On top of a motor's aluminium body an M6 stud takes the vehicle's earth strap. Fitters will undo its nuts many times, and the stud must not come out with them. Design the piece that locks it.

- The stud is 26 mm long, stainless, and screwed 6 mm into a blind thread in the body.
- Above your piece it carries two washers, 12 mm across and 1.6 mm thick, a 3.2 mm thin nut and a 5.2 mm nut. Leave at least 3 mm of thread for the strap's lug.
- The flat on the body is 38 mm wide. The body ends 6.5 mm in front of the stud's axis, where the front flange begins; your piece must not reach over that joint.
- Wet and muddy outdoors.
- 200 a year.

A threaded collar run down the stud onto the body works as a locknut: it pulls the stud's thread tight in the aluminium, so loosening the nuts above doesn't turn the stud. That takes a spanner, and a round collar would give it no grip. So the collar has two parallel flats, 10 mm across and over the full height; they leave 2 mm of wall outside the thread.

The stud stands 20 mm out of the body, and washers and nuts take 11.6 mm of that. A collar 4.5 mm high leaves 3.9 mm for the lug. Its thread runs through the full height. It is 12.5 mm across with a 0.5 mm chamfer on the upper edge, so it supports the 12 mm washer to within 0.25 mm of its rim, or 1 mm at the flats. It stops 0.25 mm short of the front flange.

Brass C360 doesn't rust and cuts freely. But where mud and water reach the joint, brass makes the bare aluminium under it corrode, and the earth contact goes bad. So smear contact grease on the collar's underside before it is tightened, and paint over the joint round its foot afterwards. The collar is turned from bar, drilled, tapped, milled with its two flats and parted off to length, then painted with the thread and both end faces masked.

CAD program (FreeCAD, mm):

```python
"""Earth boss. Tapped M6; it locks the stud in the body."""

import FreeCAD as App
import Part
from FreeCAD import Vector

LEAD = 0.5  # lead-in chamfer
BOSS_D = 12.5
BOSS_H = 4.5
BOSS_FLATS = 10  # across the two flats, for a spanner

# The half section lies towards a flat, which cuts the seam of the turned faces away
half_section = Part.makePolygon([
    Vector(0, 3, 0),
    Vector(0, BOSS_D / 2, 0),
    Vector(0, BOSS_D / 2, BOSS_H - LEAD),
    Vector(0, BOSS_D / 2 - LEAD, BOSS_H),
    Vector(0, 3, BOSS_H),
    Vector(0, 3, 0),
])
boss = Part.Face(half_section).revolve(Vector(0, 0, 0), Vector(0, 0, 1), 360)

flats = Part.makeBox(2 * BOSS_D, BOSS_FLATS, 3 * BOSS_H,
                     Vector(-BOSS_D, -BOSS_FLATS / 2, -1.5 * BOSS_H))
boss = boss.common(flats).removeSplitter()

result = boss
Part.show(result)
```
